On a 5 mm screw journal, a lock nut has to clamp two bearings' inner rings, but its thread begins too far away to reach them. Design the piece between. From the shoulder behind the bearings, the last ring's face is at 8 mm and is flat out to 7.4 mm diameter. The M5 x 0.5 thread is full from 11.2 to 14.5 mm, and the nut is 2.7 mm high. Tightened to 1 N m, it presses with about 1,000 N. The whole turns at 1,200 rpm inside a fixed 11 mm bore; 500 a year.

The length is settled by the thread. Under 3.2 mm the nut would hang over the relief before the thread; over 3.8 mm it would run off the thread's end. I take 3.5 mm.

The outside is 7 mm, which stays on the inner ring's flat face and clear of the fixed bore. The hole is 5.1 mm, so the sleeve slides over the journal and leaves the centring to the bearings. That leaves 18.1 mm² of section, and the clamp loads it with 1,000 / 18.1 = 55 MPa, low for stainless steel. A plain ring with square ends does the job, turned from bar.

The model, in CadQuery:

```python
"""Bearing sleeve, along z; its end against the last ring is at z = 0, 8 mm from the shoulder."""

import cadquery as cq

COLLAR_D = 7
BEARING_D = 5
SLEEVE_L = 3.5
SLEEVE = (BEARING_D + 0.1, COLLAR_D, SLEEVE_L)


def make_ring(bore, d, length):
    return cq.Workplane("XY").circle(d / 2).circle(bore / 2).extrude(length)


result = make_ring(*SLEEVE)
```
